Job: a cross rod that takes the pull of two links into the rear frame of a small wooden toy, while all of them turn on it.

Measure from the rod's middle; both sides are alike.
- Frame plates, 2 mm thick, from 12 to 14 mm out, with 2.2 mm holes.
- Links, 2 mm thick, from 26.2 to 28.2 mm out, with 2.2 mm holes.
- Soft push-on bushes with 1.9 mm bores keep everything in place. The outermost end 31.5 mm out.

Each link pulls with up to 10 N, square to the rod, and reverses every turn of a crank at up to 110 rpm. The links have 0.3 mm of side play and should stay in line. A child threads the rod through and slides the bushes on by hand. The toy may be 110 mm wide. Indoor use; 50,000 a year.

The holes and bushes call for a plain 2 mm rod, so the question is whether that is stiff enough. Each link pulls 14.2 mm outside its plate: 10 × 14.2 = 142 N mm, or 181 MPa in a 2 mm round. At the link the rod gives about 0.2 mm, which keeps the links in line.

Hard-drawn spring steel wire carries that several times over and stays straight in a child's hands. It is straightened and cut to length, then tumbled and nickel-plated, so that it runs smoothly in wood.

The length is 65 mm, so that only 1 mm stands out of the outermost bush at each end. A 75 mm rod would leave 6 mm bare there, and a child who falls on the toy could be pierced by a thin steel end. Both ends have a 0.2 mm chamfer. It starts the rod in the holes and opens the tight bushes without shaving them.

There are no grooves or heads, because the bushes do all the locating. The rod can go in from either side, either end first.

The part in OpenSCAD (millimetres):

```openscad
// Link rod, along z from one end at z = 0; the middle, from which the brief measures, is at half its length.

$fn = 96;

rod_d = 2;  // toy shaft wire
link_rod_l = 65;  // ends 1 beyond the outermost bushes; a longer bare end could pierce a child
rod_chamfer = 0.2;

module wire(length) {
    r = rod_d / 2;
    rotate_extrude()
        polygon([
            [0, 0],
            [r - rod_chamfer, 0],
            [r, rod_chamfer],
            [r, length - rod_chamfer],
            [r - rod_chamfer, length],
            [0, length]
        ]);
}

wire(link_rod_l);
```
